The rod carries the braking force of an oil damper to the crank of an artificial knee. Its upper end turns with an 8 mm hardened pin, in a slot 12.4 mm wide whose floor lies 8.5 mm from the pin's centre. The piston, 10 mm thick with an M8 x 1 thread through it, has its upper face 80 mm below the pin. Between them the rod runs 47 mm through a 10 mm bronze bore with a rubber seal and a wiper. At 200 bar on a 25 mm piston it is pushed with 9.8 kN. When the damper brakes the knee's extension, the same pressure above the piston pulls it with 8.2 kN. Oil wets the lower part, and water can reach the upper. Production is 200 a year.

Seal life and the 9.8 kN thrust settle this part. The shank is 9.96 mm across. Its elastic buckling load over 80 mm is about 149 kN, so stiffness is ample. The running length is induction hardened to 50 HRC and ground, so that the seal and wiper run on a hard, smooth face. Stainless 420 hardens this way and resists water if it is dried after use.

The eye is a 16 mm ball with flats 12 mm apart. It leaves 0.2 mm at each side of the slot and 0.5 mm to its floor at any angle. The pin is pressed into a 7.97 mm hole and bears with 9,800 / (8 × 12) = 102 MPa.

At the other end, a relief of 6.6 mm lets the M8 x 1 thread run out. If the thread carries everything, that section sees 287 MPa. In the pull it does carry everything, and the section sees 241 MPa. A relief with square corners raises this about threefold, to some 720 MPa, and a crack can start there as the knee works. So the relief is a full round of 0.8 mm radius, which brings the peak down to about 480 MPa, and the bar is quenched and tempered to at least 850 MPa tensile strength. The first loaded turn of the thread is a sharper notch still. A pull that comes and goes at 8.2 kN loads its 39 mm² with ±105 MPa, and a thread that is cut, or rolled before tempering, bears only about ±50 MPa without limit. So the thread is rolled after tempering, which lifts this to about ±95 MPa. That is still short if every stroke reaches 200 bar, so a cyclic test in push and pull, at the pressures of daily use, must show the rod's life before anyone walks on it. Rod and ball are turned in one piece from bar, and the eye's flats are milled.

The part in build123d (millimetres):

```python
"""Piston rod. The crank pin is pressed into its eye."""

import math
from typing import NamedTuple
from build123d import *

press = 0.03
crank_pin_d = 8
rod_d = 10
rod_l = 80
piston_t = 10
eye_d = 16
eye_w = 12
SIDES = (-1, 1)
ON = (Align.CENTER, Align.CENTER, Align.MIN)
CUT = Mode.SUBTRACT


def belt(*circles):
    """The outline of a belt round circles (x, y, radius), given anticlockwise; a negative radius is a hollow."""
    spans = []
    for (x0, y0, r0), (x1, y1, r1) in zip(circles, circles[1:] + circles[:1]):
        angle = math.atan2(y1 - y0, x1 - x0) - math.acos((r0 - r1) / math.hypot(x1 - x0, y1 - y0))
        out = Vector(math.cos(angle), math.sin(angle))
        spans.append((Vector(x0, y0) + out * r0, Vector(x1, y1) + out * r1))
    with BuildSketch() as sketch:
        with BuildLine():
            for (start, end), (following, _) in zip(spans, spans[1:] + spans[:1]):
                Line(start, end)
                TangentArc(end, following, tangent=end - start)
        make_face()
    return sketch.sketch


def outline(points, radius=0):
    with BuildSketch() as sketch:
        area = sum(a[0] * b[1] - b[0] * a[1] for a, b in zip(points, [*points[1:], points[0]]))
        Polygon(*(points if area > 0 else points[::-1]), align=None)
        if radius:
            fillet(sketch.vertices(), radius)
    return sketch.sketch


def rectangle(x0, x1, y0, y1, radius=0):
    return outline([(x0, y0), (x1, y0), (x1, y1), (x0, y1)], radius)


def facing(at, way):
    """A place whose Z points along way."""
    return Plane(at, z_dir=way).location


def drilled(at, way, d, depth, sink=0):
    """A flat-bottomed hole from at along way, countersunk to the diameter sink."""
    with Locations(facing(at, way)):
        Cylinder(d / 2, depth, align=ON, mode=CUT)
        if sink:
            Cone(sink / 2, d / 2, (sink - d) / 2, align=ON, mode=CUT)


class Thread(NamedTuple):
    """A thread along Z, from where it starts."""
    male: bool
    d: float
    pitch: float
    start: float
    end: float
    at: tuple = (0, 0)

    @property
    def thread(self):
        return {"male": self.male, "d": self.d, "pitch": self.pitch, "from": (*self.at, self.start), "to": (*self.at, self.end)}


class Round(NamedTuple):
    """A turned shape about Z. Points are (diameter, z), or (diameter, z, radius of the arc that ends there); bores run from their mouths; grooves are (root diameter, z, width),
    round-bottomed reliefs (root diameter, z, radius)."""
    outside: list
    bores: list = ()
    grooves: list = ()
    recesses: list = ()
    threads: list = ()
    reliefs: list = ()


def shaft(z, *steps, edge=0.4):
    """Outside points from z upward through steps (diameter, z of its end), with every outer corner chamfered."""
    points, sizes = [], [0, *(step[0] for step in steps), 0]
    for (d, end, *own), before, after in zip(steps, sizes, sizes[2:]):
        low, high = (min(own[0] if own else edge, (d - other) / 2) for other in (before, after))
        points += [(d - 2 * low, z), (d, z + low)] if low > 0 else [(d, z)]
        points += [(d, end - high), (d - 2 * high, end)] if high > 0 else [(d, end)]
        z = end
    return distinct(points)


def distinct(points):
    return [p for p, before in zip(points, [None, *points]) if before is None or math.dist(p[:2], before[:2]) > 1e-6]


def half_section(points):
    with BuildSketch(Plane.XZ) as sketch:
        with BuildLine():
            loop = distinct([(0, points[0][1]), *points, (0, points[-1][1]), (0, points[0][1])])
            for a, b in zip(loop, loop[1:]):
                ends = (a[0] / 2, a[1]), (b[0] / 2, b[1])
                RadiusArc(*ends, -b[2]) if len(b) > 2 else Line(*ends)
        make_face()
    return sketch.sketch


def turned(shape):
    """Revolves a Round, and cuts its bores and grooves."""
    revolve(half_section(shape.outside), Axis.Z)
    for points in shape.bores:
        revolve(half_section(points), Axis.Z, mode=CUT)
    for d, z, width in shape.grooves:
        revolve(Plane.XZ * rectangle(d / 2, d, z - width / 2, z + width / 2), Axis.Z, mode=CUT)
    for d, z, radius in shape.reliefs:
        revolve(Plane.XZ * belt((d / 2 + radius, z, radius), (d, z, radius)), Axis.Z, mode=CUT)
    for d, z, width in shape.recesses:
        drilled((0, 0, z - width / 2), (0, 0, 1), d, width)


eye_neck = -math.sqrt(eye_d ** 2 - (rod_d - 0.04) ** 2) / 2
rod_end = -rod_l - piston_t + 0.5
rod_round = Round([*shaft(rod_end, (8, -rod_l, 0.6), (rod_d - 0.04, 0))[:-2], (rod_d - 0.04, eye_neck), (eye_d, 0, eye_d / 2), (4, math.sqrt(eye_d ** 2 - 16) / 2, eye_d / 2)],
                  reliefs=[(6.6, -rod_l - 0.8, 0.8)], threads=[Thread(True, 8, 1, rod_end, -rod_l - 1.6)])  # rolled after the bar is tempered

with BuildPart() as piece:
    turned(rod_round)
    for side in SIDES:
        drilled((side * eye_w / 2, 0, 0), (side, 0, 0), eye_d, 5)
    drilled((eye_w / 2, 0, 0), (-1, 0, 0), crank_pin_d - press, eye_w, crank_pin_d + 0.6)

result = piece.part
```
